A greased rubber ring seals the piston of a small air pump in a pipette. Something must close the ring's gland from above. The datum is the gland's upper edge.
- Cylinder: gland 7.25 mm across, 7.55 mm at its upper edge; above it a bore of 8.25 mm.
- Frame: a stud, with a 6.1 mm bore, ends 1.9 mm above the datum and holds the part down.
- Piston: 5.5 mm across, polished, moving 15.5 mm in all. At each cleaning it is pushed in afresh from above, by hand and unseen.
- The nut behind the piston, 5.4 mm across, comes down to 1.4 mm.
- The seal pushes up with 2.5 N at most.
- Soap, 70% isopropanol and grease.
- 4,000 a year.

The piston may rub here, and a scratch on it would leak, so the part has to be softer than steel and slide well. Acetal does both and stands the cleaning. A plain ring like this is turned, drilled and parted from bar in one set-up, without a mould.

It is 8.15 mm outside, an easy fit in the bore, and 1.9 mm thick, so the stud holds it on the gland's edge. Its bore is 5.6 mm. That leaves 0.05 mm round the piston, too little for the rubber to creep into at 2.5 N.

The upper side has a countersink, 7 mm wide at the top and 0.8 mm deep. It catches the piston's end when the user screws the cylinder back on, and centres it before it meets the seal. It also gives the nut room at its lowest point. Below it, 1.1 mm of straight bore remains.

CAD program (FreeCAD, mm):

```python
"""Seal retainer."""

import FreeCAD as App
import Part
from FreeCAD import Vector

TIP_L = 50
TIP_SEAT = 7
CONE_Z = TIP_L - TIP_SEAT
CONE_L = 19
PISTON_D = 5.5
STUD_L = 6.5
CYLINDER_Z = CONE_Z + CONE_L - STUD_L
CYLINDER_L = 32.5
GLAND_Z = 25
GLAND_L = 1.1
CHASSIS_STUD = 4.5
RETAINER_D = 8.15
CHASSIS_SEAT = CYLINDER_Z + CYLINDER_L
RETAINER_Z = CYLINDER_Z + GLAND_Z + GLAND_L
RETAINER_T = CHASSIS_SEAT - CHASSIS_STUD - RETAINER_Z

bore = PISTON_D / 2 + 0.05

result = Part.makeCylinder(RETAINER_D / 2, RETAINER_T)
result = result.cut(Part.makeCylinder(bore, RETAINER_T))
result = result.cut(Part.makeCone(bore, bore + 0.7, 0.8, Vector(0, 0, RETAINER_T - 0.8)))

Part.show(result)
```
